At the back of a nutrunner's motor, this part holds the rotor's tail bearing, which turns at 17,600 rpm and needs a light spring preload with room to float, and the resolver's stator behind it. From its front face, it sits in a 54 mm tube that ends at 25.5 mm, with M3 screw holes at 5.5 mm, and then in a cap of the same bore with M3 holes at 32 mm, all at 30°, 150° and 270°; 42 mm windings reach in by 2 mm, the bearing (12 × 28 × 8) lies at 6 to 14, and the resolver (37 × 16) at 19 to 35. The motor leads come over the top to a socket 13.5 wide, 5.2 high and 9 long, starting at 10 mm, an earth wire ends here, the surroundings run hot, and 150 are needed a year.

Bearing and resolver share one axis, so both seats belong in one turned piece. Aluminium 6061-T6 is light, and left bare it earths the tube's screws and the wire on its own M3 thread.

The disc is 53.9 mm across and 34.85 long. A 44 mm recess, 3 mm deep, clears the windings. The bearing slides in a 28.02 mm seat. Behind it 1 mm is left for a wave washer, and ahead a circlip groove leaves 0.6 mm of float.

A 22 mm opening lets the shaft through to the resolver's 37 mm seat. That seat leaves the resolver 0.15 mm proud, so that washers under three M3 screws, on a 21 mm radius, press on its rim with their inner edge; they tip a little, and their outer edge rests on the plate.

Along the top a channel 14 mm wide takes leads and socket. Its floor is 19.5 mm from the axis, which leaves 1 mm over the resolver's seat. Six radial M3 threads hold tube and cap.

The part in CadQuery (millimetres):

```python
"""Motor rear plate."""

from math import cos, radians, sin, tan
import cadquery as cq

PITCH = {2.5: 0.45, 3: 0.5, 4: 0.7, 5: 0.8, 8: 1.25}  # ISO 261 coarse threads
DRILL_POINT = 118

EASY = 0.1
SEAT_PLAY = 0.02
TAIL_BEARING, TAIL_BEARING_X = (12, 28, 8, 17.1), 478  # 6001
TAIL_BORE = TAIL_BEARING[1] + SEAT_PLAY
WAVE_FITTED = 1
TAIL_FLOAT = 0.6
TAIL_CLIP = (23.6, 29.4, 1.2)
SCREW_ANGLES = (30, 150, 270)
STATOR_D = 54
WINDING_D = 42
RESOLVER_X = 491
RESOLVER_D = 37
RESOLVER_L = 16
REAR_PLATE_X = 472
TUBE_SCREW_X = 477.5
REAR_SCREW_X = 504
RESOLVER_PROUD = 0.15  # so that the clamp washers bear on the resolver
REAR_PLATE_L = RESOLVER_X + RESOLVER_L - RESOLVER_PROUD - REAR_PLATE_X
EDGE = 0.3  # lead-in chamfer
WIRE_WAY_W, WIRE_WAY_FLOOR = 14, 19.5


def tapped(d, depth, blind=False):
    """A tapped hole running along -X from the origin. A blind one ends in the drill's point."""
    points = [(1.5, 0), (1.5, d / 2), (-depth, d / 2)]
    if blind:
        core = d - PITCH[d]
        core_depth = depth + 2 * PITCH[d]
        point = core / 2 / tan(radians(DRILL_POINT / 2))
        points += [(-depth, core / 2), (-core_depth, core / 2), (-core_depth - point, 0)]
    else:
        points += [(-depth, 0)]
    return cq.Workplane("XY").polyline(points).close().revolve(360, (0, 0, 0), (1, 0, 0))


def radial(x, across, angle, hole):
    """The hole turned to run inwards from a diameter."""
    return hole.rotate((0, 0, 0), (0, 0, 1), 90).translate((x, across / 2, 0)).rotate((0, 0, 0), (1, 0, 0), angle)


def facing(r, angle, hole):
    """The hole set in the aft face."""
    return hole.translate((REAR_PLATE_L, r * cos(radians(angle)), r * sin(radians(angle))))


outside_r = (STATOR_D - EASY) / 2
winding_r = (WINDING_D + 2) / 2
bore_r = TAIL_BORE / 2
shoulder_r = 22 / 2
resolver_r = RESOLVER_D / 2
clip_r = TAIL_CLIP[1] / 2
clip_x = TAIL_BEARING_X - TAIL_FLOAT - REAR_PLATE_X - 1.3
bore_end = TAIL_BEARING_X + TAIL_BEARING[2] + WAVE_FITTED - REAR_PLATE_X
resolver_x = RESOLVER_X - REAR_PLATE_X

plate = (
    cq.Workplane("XY")
    .polyline([
        (0, winding_r + EDGE),
        (EDGE, winding_r),
        (3, winding_r),
        (3, bore_r + EDGE),
        (3 + EDGE, bore_r),
        (clip_x, bore_r),
        (clip_x, clip_r),
        (clip_x + 1.3, clip_r),
        (clip_x + 1.3, bore_r),
        (bore_end, bore_r),
        (bore_end, shoulder_r + EDGE),
        (bore_end + EDGE, shoulder_r),
        (resolver_x - EDGE, shoulder_r),
        (resolver_x, shoulder_r + EDGE),
        (resolver_x, resolver_r),
        (REAR_PLATE_L - EDGE, resolver_r),
        (REAR_PLATE_L, resolver_r + EDGE),
        (REAR_PLATE_L, outside_r - EDGE),
        (REAR_PLATE_L - EDGE, outside_r),
        (EDGE, outside_r),
        (0, outside_r - EDGE),
    ])
    .close()
    .revolve(360, (0, 0, 0), (1, 0, 0))
)

wire_way = (
    cq.Workplane("XY", origin=(0, 0, WIRE_WAY_FLOOR))
    .box(REAR_PLATE_L, WIRE_WAY_W, STATOR_D, centered=(False, True, False))
)
plate = plate.cut(wire_way)

for angle in SCREW_ANGLES:
    plate = plate.cut(radial(TUBE_SCREW_X - REAR_PLATE_X, STATOR_D, angle, tapped(3, 6.5, blind=True)))
    plate = plate.cut(radial(REAR_SCREW_X - REAR_PLATE_X, STATOR_D, angle, tapped(3, 8.8)))

# resolver clamps, then the earth screw
for r, angle in [(21, 0), (21, 120), (21, 240), (22.5, 52)]:
    plate = plate.cut(facing(r, angle, tapped(3, 7, blind=True)))

result = plate
```
